The head of a push-together toy rover tilts by hand, 99° down and 72° up from level, on a neck that stands in the bonnet, and it must stay where it is put. Measured from the tilt axis, the bonnet's seat lies 9.8 mm below, in a pocket 5.2 mm wide, with a ribbed socket for a 3.4 mm spigot that goes 4.0 mm deeper; the head has two springy lugs whose inner faces stand 10.4 mm apart, each with a pin 1.65 mm in diameter and 0.4 mm long pointing inward on the axis. A child snaps the head on from above with about 5 N, and we make 100,000 rovers a year.

The neck is a T: a round post with a barrel across its top, moulded in ABS and parted through both axes. A 1.8 mm bore through the barrel takes the pins of the lugs.

The barrel is 10.8 mm long, 0.4 mm more than the lugs' spacing. They stay sprung apart on a narrow land round each end of the bore, and that friction holds the head.

The pins' tips stand 9.6 mm apart. Each end of the barrel is therefore a shallow cone that starts at 9.6 mm across its outer edges and rises 0.6 mm a side. The pins ride up it and snap into the bore, so the child needs no tool to spread the lugs.

The post is 4.7 mm thick, which leaves 0.25 mm a side in the pocket, and ends in the 3.4 mm spigot. It is cored from behind by a 1.6 mm wide pocket, as so thick a post would sink as it cools.

CAD program (CadQuery, mm):

```python
"""Neck. Built about the head's pivot."""

from math import radians, tan
import cadquery as cq

WALL = 1.0
DRAFT = 1.0
LEAD_IN = 0.3
FAR = 60  # reach of cutting bodies
NECK_SEAT = 18.2
NECK_D = 4.7
NECK_SPIGOT, NECK_FOOT = 3.4, 14.2
PIVOT_Z, BARREL_D, BARREL_LENGTH, BARREL_DOME = 28, 5, 10.8, 0.6  # the barrel's ends are shallow cones, which lead the head's pins in
PIVOT_D = 1.8
PIVOT_LAND = 0.25


def neck_hollow():
    # The post is cored from behind
    bottom, top = NECK_SEAT - PIVOT_Z + WALL, -BARREL_D / 2 - 0.6
    width, height, depth = 1.6, top - bottom, NECK_D / 2 + 0.6
    less = 2 * depth * tan(radians(DRAFT))
    return (
        cq.Workplane("YZ", origin=(NECK_D / 2, 0, (bottom + top) / 2))
        .rect(width, height)
        .workplane(offset=-depth)
        .rect(width - less, height - less)
        .loft(ruled=True)
    )


seat, end = NECK_SEAT - PIVOT_Z, BARREL_LENGTH / 2
foot = NECK_FOOT - PIVOT_Z

barrel = (
    cq.Workplane("XY")
    .polyline([
        (0, -end),
        (PIVOT_D / 2 + PIVOT_LAND, -end),
        (BARREL_D / 2, -end + BARREL_DOME),
        (BARREL_D / 2, end - BARREL_DOME),
        (PIVOT_D / 2 + PIVOT_LAND, end),
        (0, end),
    ])
    .close()
    .revolve(360, (0, 0, 0), (0, 1, 0))
)

# The post, and its spigot with a lead-in
post = (
    cq.Workplane("XZ")
    .polyline([
        (0, 0),
        (NECK_D / 2, 0),
        (NECK_D / 2, seat),
        (NECK_SPIGOT / 2, seat),
        (NECK_SPIGOT / 2, foot + LEAD_IN),
        (NECK_SPIGOT / 2 - LEAD_IN * 0.7, foot),
        (0, foot),
    ])
    .close()
    .revolve(360, (0, 0, 0), (0, 1, 0))
)

pivot = cq.Workplane("XZ").circle(PIVOT_D / 2).extrude(FAR, both=True)

result = barrel.union(post).cut(pivot).cut(neck_hollow())
```
